- Underside of a 31 g toy quadcopter: it supports four motors from below, houses battery and leads, and is what the aircraft lands on.
- Datum: floor under the middle, z up, mm.
- Frame above: joint at z 17. Around each motor a 7.8 mm collar reaches down to z 15, open 4.0 wide toward the middle.
- Motors: 6 mm cans from z 4 up, at (±20.3, ±27.8). Two 0.65 mm leads leave each lower end and must reach the middle.
- Screws, 1.4 mm: from above, 6.4 outward of each motor on a line at 48° to x; from below at (-30.4, 4.5) and (37, -4.5).
- Cell: 30 x 17 x 7.5, centred, top at z 17. Its plug and lead loop reach x 33.
- Door: spans x -21.4 to 31.5 below z 9.5. Its M1.6 screw at x -18.3 needs a metal thread from z 12.5 to 15.5.
- Switch knob: 2.4 x 3 at x -24, moving 1 each way along y.
- The cans need cooling air. Drops from 1 m.

One PP moulding with 0.75 mm walls does all these jobs, and in a hard landing PP bends before it cracks.

A pod under each motor doubles as a foot, which keeps the battery bay 7.2 mm off the floor. Three ribs in the pod guide the can, grip its lowest 3 mm and bear under its end cap. Between the ribs two windows let the propeller's wash reach the can.

A bulge beside each can gives the leads room to climb. From there a channel 3.8 mm wide leads to the middle, where paired keepers 0.55 mm apart hold the leads down during assembly. The bay's own walls part them from the cell.

Two 0.65 mm leads side by side would just fill a gap of 1.3 mm, so nothing would grip them, and in a gap only a little narrower they would roll askew and stay loose. The gap of 0.55 mm squeezes each lead by 0.1 mm, one above the other: they reach z 15.2, or just under 15.5 if the squeeze makes them taller, below the keepers' lead-in at z 15.8. All keepers start at z 13.4, within the thickness of the channel's floor. From z 13.65 the pair nearer the middle would hang 0.05 to 0.08 mm above that floor, and no mould that opens along z can form such a slit.

A cross wall stops the cell and carries a 5.4 mm boss for a brass insert. The insert goes in from inside against a shoulder, so the door's screw draws it tighter. The knob's slot is 5.8 mm long: 5 mm for knob and travel, and 0.4 mm spare at each end.

Everything opens along the motors' axes, and the outer walls have draft.

The model, in build123d:

```python
"""Belly."""

import math
from build123d import *

ROTOR_X, ROTOR_Y = 20.3, 27.8
ARM_ANGLE = 48
BASE_Z = 17
BELLY_WALL = 0.75
DRAFT = 1
CRUSH, CRUSH_RIB_D, SEAT_PLAY = 0.1, 0.6, 0.05  # a side: press fits grip on narrow ribs that flatten, in a seat with play
MOTOR_D = 6
MOTOR_Z = 4
MOTOR_SEAT_D = MOTOR_D + 2 * SEAT_PLAY
COLLAR_Z = 15
EAR_AT = 6.4
PILOT_D, CLEAR_D, BOSS_D, LEAD_IN = 1.1, 1.6, 2.9, 0.2
BAY_X, BAY_L, BAY_W, BAY_Z, BAY_CORNER_R, BAY_EDGE_R = 3.3, 63, 19.4, 7.2, 3, 1.9
LUG_OUT = 2.2
LUG_Y = 4.5
LUG_W = 4.4
LUG_T = 1
LUGS = [(BAY_X + side * (BAY_L / 2 + LUG_OUT), -side * LUG_Y) for side in (-1, 1)]
WAIST_AT, WAIST_Y, WAIST_Z = 18.7, 16.6, 12.2  # the room in which the channels meet
CHANNEL_W = 3.8
CHANNEL = [(2, 13.4), (21, 12.6)]  # distance from the rotor's axis, underside
KEEPERS_AT, KEEPER_GAP, KEEPER_TOP = (8, 15), 0.55, 16.6  # pairs of ribs in the channel between which the leads are pressed, one above the other
POD_R, POD_FOOT_R, POD_KNEE_Z, POD_EDGE_R = 4.15, 2.4, 3.4, 1.3
POD_VENT_W, POD_VENT_Z, POD_VENT_R = 4.4, (1.7, 13.5), (2.75, 3.25)  # two windows bare the can to the propeller's wash
BULGE_L, BULGE_Z = 5.2, 0.6  # the leads climb in it beside the can
GUIDE_Z, GUIDE_W, SEAT_R, GRIP_H = 14, 1.1, 2.1, 3
POD_BOSS_H, POD_WEB_T = 4.6, 1
DOOR_X = (-21.4, 31.5)
DOOR_Z = 9.5
DOOR_WALL = 1
DOOR_SCREW_X = -18.3
DOOR_BOSS_D = 5.4
DOOR_GUIDE_D = 1.9
DOOR_NECK_L = 4
INSERT_HOLE_D = 2.6
INSERT_L = 3
DOOR_SCREW_Z = DOOR_Z - DOOR_WALL
INSERT_Z = DOOR_SCREW_Z + DOOR_NECK_L
SWITCH_X = -24
THROW = 2
SLIDER_NUB = (2.4, 3, 2.1)
SLIDER_PLAY, OVERTRAVEL = 0.3, 0.4
CELL = (30, 17, 7.5)
CELL_PLAY = 0.25
CELL_STOP = (0.9, 7, 5.5)
CELL_STOP_X = CELL[0] / 2 + CELL_PLAY + CELL_STOP[0] / 2
ROTORS = [
    ("front left", ROTOR_X, -ROTOR_Y, 180 - ARM_ANGLE, -1, 30),
    ("front right", -ROTOR_X, -ROTOR_Y, ARM_ANGLE, 1, 50),
    ("rear right", -ROTOR_X, ROTOR_Y, -ARM_ANGLE, -1, 88),
    ("rear left", ROTOR_X, ROTOR_Y, 180 + ARM_ANGLE, 1, 106),
]
ARMS = [Location((x, y, 0), heading) for _, x, y, heading, _, _ in ROTORS]
SLOPE = math.tan(math.radians(DRAFT))


def level(z):
    return Plane.XY.offset(z)


def edges_at(shape, z):
    return [e for e in shape.edges() if abs(e.bounding_box().min.Z - z) < 1e-3 and e.bounding_box().size.Z < 1e-3]


def drafted(plan, z_root, z_end, angle=DRAFT):
    """The plan, extruded from z_root to z_end, narrowing by the draft."""
    with BuildPart() as block:
        with BuildSketch(level(z_root)):
            add(plan)
        extrude(amount=z_end - z_root)
        draft([f for f in block.faces() if abs(f.normal_at().Z) < 0.5], Plane((0, 0, z_root), z_dir=(0, 0, z_end - z_root)), angle)
    return block.part


def rounded(length, width, r):
    with BuildSketch() as plan:
        RectangleRounded(length, width, r)
    return plan.sketch


def post(d, z_root, z_end, tip=0, root=0):
    """A round boss, pin or well that narrows from its root by the draft; tip is a lead-in at its end, root a radius at its foot."""
    toe, heel = (d / 2 + root, z_root), (d / 2 - SLOPE * root, z_root + math.copysign(root, z_end - z_root))
    with BuildPart() as part:
        with BuildSketch(Plane.XZ):
            with BuildLine():
                Polyline(heel, (d / 2 - SLOPE * abs(z_end - z_root), z_end), (0, z_end), (0, z_root), toe)
                if root:
                    TangentArc(toe, heel, tangent=(-1, 0))
            make_face()
        revolve(axis=Axis.Z)
        if tip:
            chamfer([e for e in edges_at(part, z_end) if e.is_closed], tip)
    return part.part


def bore(d, z_mouth, z_end, lead_in=LEAD_IN, angle=0):
    """A hole with a lead-in at its mouth; d is its size at the end, from which it widens by the draft angle."""
    way = math.copysign(lead_in, z_end - z_mouth)
    r = d / 2 + math.tan(math.radians(angle)) * (abs(z_end - z_mouth) - lead_in)
    with BuildPart() as part:
        with BuildSketch(Plane.XZ):
            Polygon((0, z_mouth), (r + lead_in, z_mouth), (r, z_mouth + way), (d / 2, z_end), (0, z_end), align=None)
        revolve(axis=Axis.Z)
    return part.part


def crush_ribs(d, z_root, z_end, count=3, start_angle=0, rib_d=CRUSH_RIB_D, crush=CRUSH):
    """Round ribs that a part of size d flattens as it is pressed in from z_end."""
    with BuildPart() as ribs:
        with BuildSketch(level(z_root)):
            with PolarLocations((d + rib_d) / 2 - crush, count, start_angle):
                Circle(rib_d / 2)
        extrude(amount=z_end - z_root)
        chamfer(edges_at(ribs, z_end), rib_d / 3)
    return ribs.part


def waist(flat_at, half_length):
    """An octagon whose slanted sides stand square to the arms, flat_at from the rotors' axes."""
    c, s = math.cos(math.radians(ARM_ANGLE)), math.sin(math.radians(ARM_ANGLE))
    reach = ROTOR_X * c + ROTOR_Y * s - flat_at
    near, far = [((reach - y * s) / c, y) for y in (half_length / 2, half_length)]
    half = [(far[0], -far[1]), (near[0], -near[1]), near, far]
    with BuildSketch() as plan:
        Polygon(*half, *[(-x, -y) for x, y in half], align=None)
    return plan.sketch


def pod_skin(inset=0):
    """A motor's pod with its foot, the bulge for its leads, and their channel toward the middle."""
    knee_r = POD_R - inset - SLOPE * (BASE_Z - POD_KNEE_Z)
    with BuildPart() as bulge:
        with Locations((BULGE_L / 2 - 0.3, 0)):
            add(drafted(rounded(BULGE_L + 0.6 - 2 * inset, CHANNEL_W - 0.2 - 2 * inset, POD_EDGE_R - inset), BASE_Z, BULGE_Z + inset, 0.6 * DRAFT))
        fillet(edges_at(bulge, BULGE_Z + inset), POD_EDGE_R - inset - 0.2)
    with BuildPart() as channel:
        (x0, z0), (x1, z1) = CHANNEL
        with BuildSketch(mode=Mode.PRIVATE) as plan:
            with Locations(((x0 + x1) / 2, 0)):
                Rectangle(x1 - x0, CHANNEL_W - 2 * inset)
        add(drafted(plan.sketch, BASE_Z, WAIST_Z))
        split(bisect_by=Plane((x0, 0, z0 + inset), z_dir=(z0 - z1, 0, x1 - x0)))
        fillet(channel.faces().sort_by(Axis.Z)[0].edges().sort_by(SortBy.LENGTH)[-2:], POD_EDGE_R - inset - 0.2)
    with BuildPart() as pod:
        with BuildSketch(Plane.XZ) as side:
            Polygon((0, inset), (POD_FOOT_R - 0.65 * inset, inset), (knee_r, POD_KNEE_Z + 0.2 * inset), (POD_R - inset, BASE_Z), (0, BASE_Z), align=None)
            fillet(side.vertices().filter_by(lambda v: v.X > 0 and v.Y < BASE_Z - 1), POD_EDGE_R - inset)
        revolve(axis=Axis.Z)
        add(bulge.part)
        add(channel.part)
    return pod.part


def bay_skin(inset=0):
    with BuildPart() as bay:
        with Locations((BAY_X, 0)):
            add(drafted(rounded(BAY_L - 2 * inset, BAY_W - 2 * inset, BAY_CORNER_R - inset), BASE_Z, BAY_Z + inset))
        fillet(edges_at(bay, BAY_Z + inset), BAY_EDGE_R - inset)
    return bay.part


def cross_skin(inset=0):
    """The four pods and channels, and the waist in which they meet."""
    with BuildPart() as skin:
        with BuildSketch(mode=Mode.PRIVATE) as plan:
            add(waist(WAIST_AT + inset, WAIST_Y - inset))
            fillet(plan.vertices(), BAY_EDGE_R - inset)
        add(drafted(plan.sketch, BASE_Z, WAIST_Z + inset))
        fillet(edges_at(skin, WAIST_Z + inset), POD_EDGE_R - inset)
        with Locations(*ARMS):
            add(pod_skin(inset))
    return skin.part


def door_zone(gap=0):
    """What the door takes of the bay's bottom."""
    with BuildPart() as zone:
        with Locations((DOOR_X[0] + gap, 0, DOOR_Z)):
            Box(DOOR_X[1] - DOOR_X[0] - 2 * gap, BAY_W + 1, DOOR_Z, align=(Align.MIN, Align.CENTER, Align.MAX))
    return zone.part


def pod_vents(from_below=False):
    """The pod's two windows. from_below: only what opens downward, outside the foot's cup."""
    (low, high), (r_low, r_high), out = POD_VENT_Z, POD_VENT_R, POD_R + 1
    with BuildPart() as ring:
        with BuildSketch(Plane.XZ):
            sill = [(r_high, high)] if from_below else [(r_high, high), (SEAT_R, high), (SEAT_R, low), (r_low + (r_high - r_low) * low / high, low)]
            Polygon((r_low, 0), (out, 0), (out, high), *sill, align=None)
        revolve(axis=Axis.Z)
    with BuildPart() as vents:
        with PolarLocations(POD_R, 2, start_angle=120, angular_range=240):
            add(drafted(rounded(POD_R + 0.6, POD_VENT_W + 0.2, 0.3), 0, high + 1, 0.6 * DRAFT))
        add(ring.part, mode=Mode.INTERSECT)
    return vents.part


def collar_room():
    """What the skirt of the frame's collar takes of a pod's top."""
    with BuildPart() as room:
        with BuildSketch(level(COLLAR_Z)):
            Circle(POD_R + 0.3)
            Rectangle(POD_R + 1, CHANNEL_W, align=(Align.MIN, Align.CENTER), mode=Mode.SUBTRACT)
        extrude(amount=BASE_Z - COLLAR_Z)
    return room.part


def pod_fittings():
    wall_r, can_r = POD_R - BELLY_WALL + 0.05, MOTOR_SEAT_D / 2
    with BuildPart() as webs:
        with PolarLocations(POD_R / 2, 3, start_angle=60):
            add(drafted(rounded(POD_R + 1, GUIDE_W, 0.25), 0, BASE_Z, 0.6 * DRAFT))
    with BuildPart() as fittings:
        # Three ribs guide the can, grip its lower end and bear under its end cap
        with BuildSketch(Plane.XZ):
            Polygon((SEAT_R - 0.1, BELLY_WALL), (SEAT_R, MOTOR_Z), (can_r, MOTOR_Z), (can_r + 0.6 * SLOPE * (GUIDE_Z - MOTOR_Z), GUIDE_Z), (wall_r, COLLAR_Z - 0.1), (wall_r, POD_KNEE_Z), (POD_FOOT_R - 0.1, BELLY_WALL), align=None)
        revolve(axis=Axis.Z)
        add(webs.part, mode=Mode.INTERSECT)
        add(crush_ribs(MOTOR_D, MOTOR_Z, MOTOR_Z + GRIP_H, start_angle=60))
        # The boss under the frame's ear, and its web
        with Locations((-wall_r, 0, COLLAR_Z)):
            Box(EAR_AT - wall_r, POD_WEB_T, COLLAR_Z - BASE_Z + POD_BOSS_H - 0.4, align=(Align.MAX, Align.CENTER, Align.MAX))
        with Locations((-EAR_AT, 0)):
            add(post(BOSS_D, BASE_Z, BASE_Z - POD_BOSS_H, tip=0.3))
            add(bore(PILOT_D, BASE_Z, BASE_Z - POD_BOSS_H + BELLY_WALL), mode=Mode.SUBTRACT)
        # The leads' keepers, with a lead-in; their feet are sunk in the channel's floor
        gap, back, foot = KEEPER_GAP / 2, CHANNEL_W / 2 - BELLY_WALL + 0.1, CHANNEL[0][1]
        for at in KEEPERS_AT:
            with BuildSketch(Plane.YZ.offset(at)):
                Polygon((gap, foot), (back, foot), (back, KEEPER_TOP), (gap, KEEPER_TOP - 0.8), align=None)
                mirror(about=Plane.YZ)
            extrude(amount=BELLY_WALL)
    return fittings.part


with BuildPart() as ways:
    # The bay's walls part the cell from the motors' leads
    add(cross_skin(BELLY_WALL))
    add(drafted(rounded(BAY_L, BAY_W + 0.1, BAY_CORNER_R), WAIST_Z, BASE_Z, 0.6 * DRAFT), mode=Mode.SUBTRACT)
with BuildPart() as belly:
    add(cross_skin())
    add(bay_skin())
    with BuildSketch(level(BASE_Z)):
        for x, y in LUGS:
            with Locations((x - math.copysign(LUG_W / 2, x), y)):
                RectangleRounded(2 * LUG_W, LUG_W, 1.2)
        with Locations(*LUGS):
            Circle(CLEAR_D / 2 + 0.1, mode=Mode.SUBTRACT)
    extrude(amount=-LUG_T)
    add(ways.part, mode=Mode.SUBTRACT)
    add(bay_skin(BELLY_WALL), mode=Mode.SUBTRACT)
    add(door_zone(), mode=Mode.SUBTRACT)
    with Locations(*ARMS):
        add(collar_room(), mode=Mode.SUBTRACT)
        add(pod_vents(), mode=Mode.SUBTRACT)
        add(pod_fittings())
    # A cross wall stops the cell and carries the boss for the door's insert
    with Locations((-CELL_STOP_X, 0)):
        add(drafted(rounded(CELL_STOP[0], BAY_W - BELLY_WALL, 0.1), DOOR_Z, BASE_Z, 0.6 * DRAFT))
    with Locations((DOOR_SCREW_X, 0)):
        add(post(DOOR_BOSS_D, DOOR_Z, INSERT_Z + INSERT_L))
        add(bore(INSERT_HOLE_D, INSERT_Z + INSERT_L, INSERT_Z, 0.1, 0.6 * DRAFT), mode=Mode.SUBTRACT)
        add(bore(DOOR_GUIDE_D, DOOR_Z, INSERT_Z, 0.5, DRAFT), mode=Mode.SUBTRACT)
    # The slot's ends stop the slider before its lever is strained
    with BuildSketch(level(BAY_Z)):
        with Locations((SWITCH_X, 0)):
            RectangleRounded(SLIDER_NUB[0] + 2 * SLIDER_PLAY, SLIDER_NUB[1] + THROW + 2 * OVERTRAVEL, 0.5)
    extrude(amount=BELLY_WALL, mode=Mode.SUBTRACT)

result = belly.part
```
